- Keeps a track tensioner's coil spring straight, and limits how far the spring can be pressed.
- Datum: the rear face of the lug that holds the pin; the spring bears on the same face.
- Lug: 20 mm thick, with a 12.1 mm through hole. The foot of a bearing block bears on its front face, over the hole.
- Spring: 12.5 mm bore, 112 mm long as set.
- At the spring's far end a seat has a spigot, 12 mm long and 12 mm across, pointing at the pin.
- The seat may come 20 mm closer; then the pin must stop it.
- Load at the stop: at most 2.5 kN, shared with the spring.
- Wet grit gets in between the coils. 1,200 a year.

The length follows from the recoil: 112 - 12 - 20 = 80 mm must stand out of the lug. A further 16 mm sits in the hole, so the pin is 96 mm long. That leaves 4 mm of the 20 mm hole empty at the front, which a plug weld fills. The weld is ground flush, so that the bearing block's foot still lies flat on the lug.

The diameter is 12 mm. It drops into the 12.1 mm hole and leaves the spring 0.25 mm all round. Together with the spigot it fills 92 mm of the spring's 112 mm, so the spring has no room to buckle.

Plain bright bar in S235 is strong enough: the full 2.5 kN on 113 mm² would be 22 MPa. Bright bar is already round and to size, so the pin is only sawn off, chamfered and tumbled to take off the burrs.

The tip has a chamfer of 1 mm. The coils slide over it in recoil with only 0.25 mm of play, and could catch on a sharp edge. The 10 mm face that is left would see 32 MPa at the full 2.5 kN. The other end has the same chamfer, which leads it into the lug's hole, so the pin fits either way round.

The part in build123d (millimetres):

```python
"""Spring pin. Plug-welded in the lug from the front. It guides the spring, and its tip ends the recoil.

The tip is at z = 0, and the lug's rear face at z = 80."""

from build123d import *

SPRING_FITTED = 112
RECOIL = 20  # the lug gives so far, until its pin meets the spring's seat
SPRING_SPIGOT_L = 12
SPRING_PIN_D = 12
SPRING_PIN_ROOT = 16
SPRING_PIN_REACH = SPRING_FITTED - SPRING_SPIGOT_L - RECOIL
UP = (Align.CENTER, Align.CENTER, Align.MIN)
outside = SPRING_PIN_D
bore = 0
length = SPRING_PIN_REACH + SPRING_PIN_ROOT
edge = 1.0  # keeps the coils from catching on the tip; both ends are alike

with BuildPart() as ring:
    Cylinder(outside / 2, length, align=UP)
    if bore:
        Cylinder(bore / 2, length, align=UP, mode=Mode.SUBTRACT)
    if edge:
        chamfer(ring.edges().filter_by(GeomType.CIRCLE), edge)

result = ring.part
```
